A 200 g battery is strapped up against the flat underside of a quadcopter's metal plate. It must not rest on the screw heads there, nor slide under the strap.

Taking the plate's centre as datum, x forward: four button heads stand 1.65 mm below the plate at (±18.7, ±19.4), each 5.7 mm across. The strap is 20 mm wide, centred on x = 0, and passes up through openings that end at x = ±13.1. The plate ends at x = ±25, less a scallop at y = ±10.7 that cuts each end back to x = ±23.1. The battery is about 75 mm long and 40 mm wide.

Design the piece that goes between plate and battery, one ahead of the strap and one behind it. It sees dust, grass and the odd crash. That makes 800 a year.

Grip and a little give point to rubber. The thickness follows from the screw heads: at 2.5 mm the pad holds the battery 0.85 mm clear of heads that stand 1.65 mm proud, which leaves some allowance for squash under the strap.

In plan it is 7 by 20 mm. Seven millimetres fits easily between the openings' end at x = 13.1 and the scallops in the plate's end at x = 23.1. Twenty millimetres across stays between the screw heads and still steadies a 40 mm battery. The corners are R2, since square ones would peel first.

A flat shape like this is cut from self-adhesive sheet with a steel-rule die, so it needs no fixing of its own.

CAD program (CadQuery, mm):

```python
"""Battery pad, drawn about its own centre, which sits at x = 17.5 or -17.5 under the plate. The upper face, z = 2.5, sticks to the plate."""

import cadquery as cq

PAD_T = 2.5  # battery pad, which keeps the pack off the screws' heads
PAD = (7, 20, 2)

width, length, radius = PAD

pad = (
    cq.Workplane("XY")
    .rect(width, length)
    .extrude(PAD_T)
    .edges("|Z")
    .fillet(radius)
)

result = pad
```
